- Two rails, left and right, carry one process module of a plasma etch system on its levelling feet.
- Datum: the middle of the module's plinth, with forward positive. The plinth is a plate channel that reaches from -190 to 190. The rail lies against the underside of its web, 113.6 mm above the floor.
- The left rail stands on M16 feet at 590 and -110, the right one on feet at 425 and -110. The feet are adjusted by their threads.
- Each foot is rated at 800 kg, so it may push up with 7.8 kN.
- A generator cart rolls between the rails; its side passes 54 mm from a rail's centre line. On the right, a sheet cover closes the front at 634.
- Dry cleanroom floor.
- 720 a year: 12 in each of 60 systems.

The front foot stands 400 mm ahead of the plinth, so the rail is a cantilever that must also hold the feet's threads.

It is a solid 50.8 mm square bar of S235, sawn to 810 mm, tapped, and welded under the plinth. At the plinth's edge a fully loaded foot bends it with 7,850 x 400 / (50.8³ / 6) = 144 N/mm², against a yield of 215 for bar this thick. At the hole at 425 the bar is only 34.8 mm wide, but the lever is down to 165 mm, which gives 87 N/mm².

Solid bar also gives the M16 thread its full 50.8 mm. A square tube with a 3 mm wall would offer one and a half turns in each wall, and would need nuts welded in.

All three foot positions are tapped in every rail. One piece then serves both sides, and one hole stays empty. The bar ends 40 mm past the front hole, 4 mm short of the cover.

The part in CadQuery (millimetres):

```python
"""Frame rail. y = 0 is the plinth's middle, with the front toward -y; z = 0 is the rail's underside."""

import cadquery as cq

BOX = 50.8
RAIL_Y = (-630, 180)
FOOT_Y = (-590, -425, 110)

rail = (
    cq.Workplane("XY")
    .center(0, sum(RAIL_Y) / 2)
    .rect(BOX, RAIL_Y[1] - RAIL_Y[0])
    .extrude(BOX)
)
feet = (
    cq.Workplane("XY")
    .pushPoints([(0, y) for y in FOOT_Y])
    .circle(16 / 2)
    .extrude(BOX)
)

result = rail.cut(feet)
```
